In a plate washer, the wash head rests on a round pin that a lead screw raises and lowers. This part carries the pin and must not turn with the screw.

Datum: screw axis, top of the motor shelf; x towards the head, y to the front, part in home position.

- Nut: shank 10.2 x 11.5 mm, flange 22 mm with its underside at z 53, four 3.5 mm holes on an 8 mm radius.
- Fixed rod: 10 mm, upright at x 9, y -30, free between a shoulder at z 4 and a clip at z 54. These end the travel, 10 mm down and 1 mm up.
- Pin: 8 mm, along x from -14 to 76, at y -19, z 41.
- Light barrier at x 0, y 27: slot 14 mm wide, floor z 3, beam z 14, broken below home.
- Load at x 64: 10 N, rarely 157 N.
- Room from x -39 to 30.
- 1,000 a year, no lubrication.

Rod and travel set the height: 50 mm between the stops less 11 mm of travel leaves 39 mm. All of it guides on the rod. The rare 157 N at 64 mm makes 10 N m, which peaks at 6 x 10,000 / (10 x 39²) = 3.9 MPa in the rod's bore, and about 8 MPa in the pin's shorter one. Acetal takes both and slides dry on steel.

A solid block this thick would sink in a mould, so it is milled from plate, with every bore straight through or from one face.

The rod bore is 10.05 mm. The pin bore is 8.05 mm and crosses 1.95 mm clear of it; an M4 set screw from above locks the pin. The nut drops into a 10.6 mm bore, on four M3 holes 8 mm deep.

An 8 mm wide tongue runs forward to y 31. Its underside lies at z 14, so it cuts the beam as soon as the part sinks. Radii of 8 mm join it to the body.

CAD program (OpenSCAD, mm):

```openscad
// Lift flange, in home position. The brief's datum (screw axis, top of the
// motor shelf) lies at [79, 157, 72] here; the axes run the same way.

$fn = 96;

WEB_X = 103;
SPINDLE = [WEB_X - 24, 157];
ROD = [WEB_X - 15, 127];
ROD_D = 10;
LIFT_Y = 138;
LIFT_Z = 113;
LIFT_D = 8;
FLANGE_Z = [86, 125];
NUT_BORE = 10.6;
NUT_HOLES = [for (p = [[8, 0], [0, 8], [-8, 0], [0, -8]]) SPINDLE + p];
LIFT_EYE = [SPINDLE[0], 184];

a = LIFT_EYE[0] - 4;
b = LIFT_EYE[0] + 4;
z0 = FLANGE_Z[0];
z1 = FLANGE_Z[1];
x0 = SPINDLE[0] - 13;
x1 = ROD[0] + 9;
eps = 0.01;

module plan() {
    // fillets of 8 where the tongue meets the body
    offset(r = -8) offset(delta = 8)
        polygon([
            [x0, 132], [x0 + 14, 118], [x1, 118], [x1, 155],
            [b, 175], [b, 188], [a, 188], [a, 175], [x0, 163]
        ]);  // the tongue breaks the light beam
}

module through_hole(d, at) {
    translate([at[0], at[1], z0 - eps])
        cylinder(d = d, h = z1 - z0 + 2 * eps);
}

module top_hole(d, at, depth) {
    translate([at[0], at[1], z1 - depth])
        cylinder(d = d, h = depth + eps);
}

difference() {
    translate([0, 0, z0])
        linear_extrude(height = z1 - z0)
            plan();

    through_hole(ROD_D + 0.05, ROD);
    through_hole(NUT_BORE, SPINDLE);

    for (p = NUT_HOLES)
        top_hole(3, p, 8);

    // lift pin, and the screw that holds it
    translate([x0 - eps, LIFT_Y, LIFT_Z])
        rotate([0, 90, 0])
            cylinder(d = LIFT_D + 0.05, h = x1 - x0 + 2 * eps);
    top_hole(4, [ROD[0] - 6, LIFT_Y], z1 - LIFT_Z);
}
```
